- One-way valve on the cylinder of an air nailer: lets air out through ports near the end of each stroke and keeps it from flowing back.
- Seat: a recess in the cylinder, 54 mm across and 10 mm wide.
- Ports: ten holes of 2.5 mm, all on the recess's centre line.
- Cage round it: 59.8 mm inside diameter, with slots for the air.
- To reach the recess it must pass over the cylinder's 57 mm outside.
- Air at up to 8.3 bar, oily, 0 to 40 °C; 100,000 shots wanted.
- 8,000 a year.

A plain elastic ring does this without spring or seat: pressure inside lifts it, pressure outside presses it onto the holes. Nitrile rubber stands the oil and stretches easily over the 57 mm cylinder.

The free bore is 52.6 mm, so in its 54 mm recess the band stays stretched by 2.7%. That is enough to close it by itself, yet a small pressure opens it. At 9 mm wide it has 0.5 mm of play at each side and covers every port by at least 2.7 mm, wherever it lies. With 2 mm of thickness, 0.9 mm remains to the cage, and that is its lift.

The section is a plain rectangle, so the bands are cut from extruded tube and need no mould.

The part in OpenSCAD (millimetres):

```openscad
// Check band.

$fn = 192;

SLEEVE_OD = 57;

SLEEVE_R = SLEEVE_OD / 2;
BAND_SEAT = SLEEVE_R - 1.5;
BAND_T = 2;
BAND_W = 9;
BAND_ID = 2 * BAND_SEAT - 1.4;
bore = BAND_ID;
outside = BAND_ID + 2 * BAND_T;
length = BAND_W;

linear_extrude(height = length)
    difference() {
        circle(d = outside);
        circle(d = bore);
    }
```
